A timing pulley for a servo motor, which also carries a brake disc. Distances are ahead of the motor's flange face.
- Shaft: 1:10 taper, 22 mm at 18, ending at 54; key 6 mm wide, 28 long, centred at 36, its top 12.6 mm from the axis. An M14 nut with washer, at 40 N m, presses on the front.
- Belt: AT5, 18 mm wide, middle at 45.5. It carries 950 N at rest and 520 N at 3000 rpm.
- Torque: 29 N m from rest, 20 N m at 3000 rpm.
- Two belt guide rings, bore 71 mm H7, 2 mm thick, flaring 0.8 mm outward, held without screws.
- Disc: front face at 32.5, bore 40 mm, four M5 threads on a 56 mm circle. The M5 x 20 screws come from the front.
- Not over 95 mm across with its rings. 400 a year.

The belt at speed sets the tooth count. With 50 teeth the pitch radius is 39.8 mm, and 20 N m pulls 503 N against 520; 48 teeth would need 524 N.

C45 bar is turned with its taper bore, the keyway broached and the teeth hobbed. The nut's 14 kN on the taper grips about 100 N m at a friction of 0.12, so the key only backs it up.

The toothed rim is 20 mm wide, 2 mm more than the belt. At each end a 71.09 mm seat takes a guide ring as a press fit. The body runs 1 mm past the rear ring, so the disc clears its flare.

A 40 mm hub goes on for 13 mm: it centres the disc and lengthens the grip on the taper. The M5 heads sink 12.5 mm deep, clear of the nut's washer, with over 5 mm of steel left under the tooth grooves.

The part in build123d (millimetres):

```python
"""Pulley. z = 0 is its front face, 57.5 mm ahead of the motor's flange face, and z runs rearward.
PULLEY_AT and TAPER_TO are counted from the flange face, negative ahead of it."""

import math
from build123d import *

CLEAR = {3: 3.4, 4: 4.5, 5: 5.5, 8: 9, 12: 13.5}
LEAD = 0.5  # lead-in chamfer
SPIGOT_PLAY = 0.04
CHEEK_FIT = 0.09
TAPER_TO = -18
TAPER_D = 22
TAPER = 0.1
KEY_W = 6
KEYWAY_TO = 12.9
PULLEY_AT, PULLEY_TEETH, PULLEY_D = -57.5, 50, 78.35
GROOVE_FLOOR, GROOVE_DEEP, FLANK_ANGLE, TIP_R, ROOT_R = 2.7, 1.1, 25, 0.6, 0.3
PULLEY_W, PULLEY_BODY_L, PULLEY_L, HUB_D = 20, 25, 38, 40
CHEEK_T = 2
CHEEK_BORE = 71
PULLEY_CIRCLE, PULLEY_SINK_D, PULLEY_SINK = 56, 9.5, 12.5
LOW = (Align.CENTER, Align.CENTER, Align.MIN)


def sin(degrees):
    return math.sin(math.radians(degrees))


def cos(degrees):
    return math.cos(math.radians(degrees))


def tan(degrees):
    return math.tan(math.radians(degrees))


def circle_of(diameter, count, first=0.0):
    """Evenly spaced places on a pitch circle."""
    return [(diameter / 2 * cos(first + 360 * k / count), diameter / 2 * sin(first + 360 * k / count)) for k in range(count)]


def outline(corners, plane=Plane.XY):
    """A sketch through corners (u, v) or (u, v, radius)."""
    with BuildSketch(plane) as sketch:
        with BuildLine():
            Polyline(*[c[:2] for c in corners], close=True)
        make_face()
        for u, v, radius in (c for c in corners if len(c) > 2):
            fillet(sketch.vertices().sort_by_distance((u, v, 0))[0], radius)
    return sketch.sketch


def half_section(corners):
    """The section of a round piece, from corners (diameter, z) or (diameter, z, radius)."""
    return outline([(c[0] / 2, *c[1:]) for c in corners], Plane.XZ)


PULLEY_SCREWS = circle_of(PULLEY_CIRCLE, 4, 45)


def bore_of(profile):
    return half_section([(0, profile[0][1]), *profile, (0, profile[-1][1])])


def taper_d(z):
    return TAPER_D - (TAPER_TO - z) * TAPER


CHEEK_SEAT_D = CHEEK_BORE + CHEEK_FIT
PULLEY_FRONT = [(CHEEK_SEAT_D - 0.6, 0), (CHEEK_SEAT_D, 0.3), (CHEEK_SEAT_D, CHEEK_T), (PULLEY_D, CHEEK_T)]
PULLEY_REAR = [(HUB_D - SPIGOT_PLAY - 2 * LEAD, PULLEY_L), (HUB_D - SPIGOT_PLAY, PULLEY_L - LEAD), (HUB_D - SPIGOT_PLAY, PULLEY_BODY_L), (CHEEK_SEAT_D - 0.6, PULLEY_BODY_L),
               (CHEEK_SEAT_D, PULLEY_BODY_L - 0.3), (CHEEK_SEAT_D, CHEEK_T + PULLEY_W), (PULLEY_D, CHEEK_T + PULLEY_W)]
PULLEY_BORE = [(taper_d(PULLEY_AT + PULLEY_L) + 2 * LEAD, PULLEY_L), (taper_d(PULLEY_AT + PULLEY_L - LEAD), PULLEY_L - LEAD), (taper_d(PULLEY_AT), 0)]


def toothed_rim():
    """The pulley's section, with its straight-sided, rounded grooves."""
    rim = PULLEY_D / 2
    half = [(rim - GROOVE_DEEP, GROOVE_FLOOR / 2, ROOT_R), (rim + 1, GROOVE_FLOOR / 2 + (GROOVE_DEEP + 1) * tan(FLANK_ANGLE))]
    with BuildSketch(Plane.XY.offset(CHEEK_T)) as section:
        Circle(rim)
        with PolarLocations(0, PULLEY_TEETH):
            add(outline([(x, -y, *r) for x, y, *r in half] + half[::-1]), mode=Mode.SUBTRACT)
        fillet(section.vertices().filter_by(lambda v: math.hypot(v.X, v.Y) > rim - 0.01), TIP_R)
    return section.sketch


with BuildPart() as pulley:
    revolve(bore_of(PULLEY_FRONT[:-1] + PULLEY_REAR[-2::-1]), Axis.Z)
    extrude(toothed_rim(), amount=PULLEY_W)
    revolve(bore_of(PULLEY_BORE), Axis.Z, mode=Mode.SUBTRACT)
    Box(KEYWAY_TO, KEY_W, PULLEY_L, align=(Align.MIN, Align.CENTER, Align.MIN), mode=Mode.SUBTRACT)
    with Locations(*PULLEY_SCREWS):
        Cylinder(CLEAR[5] / 2, PULLEY_BODY_L, align=LOW, mode=Mode.SUBTRACT)
        Cylinder(PULLEY_SINK_D / 2, PULLEY_SINK, align=LOW, mode=Mode.SUBTRACT)

result = pulley.part
```
